- The chest floor of a humanoid robot: it carries the upper body on the spine. Two a year.
- Datum: middle of the chest, on the floor's top face; x sideways, y backward.
- Spine, from below: M3 screws at x = ±31, y = -35 and -1.
- Side walls: flanges on top from x = ±67 outward, with captive M3 nuts at x = ±71.5, y = -40 and 10. Outer wall faces at x = ±78.5.
- Circuit board above, 134 x 68 mm, centred on y = -17: M3 posts at x = ±62.5, y = -37 and 3, and at x = ±15, y = -17.
- Its sockets hang below, plugged from outside: x = ±40 to ±56, y = -41.1 to 7.1.
- Front panel at y = -55.5, battery case at y = 20.8.
- Load: 10.4 N m about x, from spine to walls.

The sockets decide this part. Their two windows, 19 x 52 mm, leave strips only about 11 mm wide in front and behind, and all the waist's torque must pass these on its way to the walls.

Each side takes 5.2 N m, or 71 N up on one strip and down on the other. At the window's inner edge, 33 mm from the wall screws, flat 1.52 mm sheet would see over 500 MPa. So I fold up a rim along the front and back edges, 12 mm high. A rim alone then bears 71 x 33 / 46 mm³ = 51 MPa.

The rims stop at x = ±64, short of the wall flanges, and the board fits between them. The last 7.5 mm to the wall screws is therefore flat sheet, and the weak spot of this part. The screws stand 50 mm apart, so each bears 5200 / 50 = 104 N; spread over some 20 mm of sheet, that makes 104 x 7.5 / 7.7 mm³ = 101 MPa, twice the rim's stress, against a yield of about 193 MPa. The sheet is 5052-H32 for the tight folds. Self-clinching nuts over the spine and pressed-in posts under the board let every screw be driven from one side.

CAD program (build123d, mm):

```python
"""Floor. A tray whose two rims carry the chest from the spine to the walls. Origin on its top face.."""

from collections import namedtuple
from build123d import *

THIN = 1.52  # thickness of the sheet
CLEAR = {2: 2.2, 2.5: 2.7, 3: 3.2}  # clearance hole by thread
CLINCH_HOLE = 4.2  # self-clinching nuts and standoffs, M2.5 and M3
CORNER = 2
THROUGH = 250  # length of a cut that passes a whole piece
Servo = namedtuple("Servo", "name half nose tail ledge cover face horn circle screw row holes end")
LARGE = Servo("Large", 20.1, 13, 52.1, 19.5, 23, 27.5, 28, 22, 2.5, 17.3, (3, -19, -41), 11)  # Dynamixel EX-106+
WAIST_Y = -20
SPINE_SCREWS = [(31, -17), (31, 17)]
SPINE_Y = WAIST_Y - LARGE.holes[1]
CHEST_Y = 17
CHEST_HALF = 80
WALL_X = CHEST_HALF - THIN
FLANGE_NUT = 7
FLOOR_SCREWS = [(x * (WALL_X - FLANGE_NUT), y) for x in (-1, 1) for y in (-40, 10)]
FLOOR_SPAN, FLOOR_RIM, FLOOR_RIM_HALF = (-54.5, 20.2), 12, 64
POWER_Y = -17
POWER_SCREWS = [(side * x, y) for side in (-1, 1) for x, y in ((62.5, -20), (62.5, 20), (15, 0))]
SOCKET_X, SOCKET_WINDOW = 48, (19, 52)  # the heavy sockets hang through two windows in the floor, and are plugged from outside


def strip(t, *points, radius=None):
    """Section of a folded strip: one face runs through the points, and the metal lies to its right."""
    radius = radius or t
    face = [Vector(p) for p in points]
    ways = [(b - a).normalized() for a, b in zip(face, face[1:])]
    rights = [Vector(w.Y, -w.X) for w in ways]
    back = [p + (m + n) * (t / (1 + m.dot(n))) for p, m, n in zip(face, rights[:1] + rights, rights + rights[-1:])]
    with BuildSketch() as section:
        Polygon(*face, *reversed(back), align=None)
        for k in range(1, len(face) - 1):
            inside, outside = (face[k], back[k]) if ways[k - 1].cross(ways[k]).Z > 0 else (back[k], face[k])
            fillet(section.vertices().sort_by_distance(inside)[0], radius)
            fillet(section.vertices().sort_by_distance(outside)[0], radius + t)
    return section.sketch


def outline(*corners, radius=0):
    """A polygon with rounded corners. A corner's third number is its own radius."""
    with BuildSketch() as shape:
        Polygon(*[c[:2] for c in corners], align=None)
        for x, y, *own in corners:
            if r := own[0] if own else radius:
                fillet(shape.vertices().sort_by_distance((x, y, 0))[0], r)
    return shape.sketch


def holes(plane, spots, d, depth=THROUGH):
    """Holes square to a plane: right through, or so deep."""
    with Locations(plane), Locations(*spots):
        Hole(d / 2, depth)


def pierce(plane, sketch, depth=THROUGH):
    extrude(plane * sketch, depth, both=True, mode=Mode.SUBTRACT)


def box(x0, x1, y0, y1, radius=0):
    return outline((x0, y0), (x1, y0), (x1, y1), (x0, y1), radius=radius)


FLOOR_SPINE_NUTS = [(side * x, y + SPINE_Y - CHEST_Y) for side in (-1, 1) for x, y in SPINE_SCREWS]
POWER_POSTS = [(x, POWER_Y + y) for x, y in POWER_SCREWS]

(front, back), (w, h) = FLOOR_SPAN, SOCKET_WINDOW
with BuildPart() as floor:
    extrude(Plane.YZ * strip(THIN, (front + THIN, FLOOR_RIM), (front + THIN, 0), (back - THIN, 0), (back - THIN, FLOOR_RIM)), FLOOR_RIM_HALF, both=True)
    fillet(floor.edges().filter_by(Axis.Y).group_by(Axis.Z)[-1], CORNER)
    extrude(box(-WALL_X, WALL_X, front + 2 * THIN + 1, back - 2 * THIN - 1, CORNER), THIN, dir=(0, 0, -1))
    holes(Plane.XY, FLOOR_SCREWS, CLEAR[3])
    holes(Plane.XY, FLOOR_SPINE_NUTS + POWER_POSTS, CLINCH_HOLE)
    for x in (-SOCKET_X, SOCKET_X):
        pierce(Plane.XY, box(x - w / 2, x + w / 2, POWER_Y - h / 2, POWER_Y + h / 2, CORNER))

result = floor.part
```
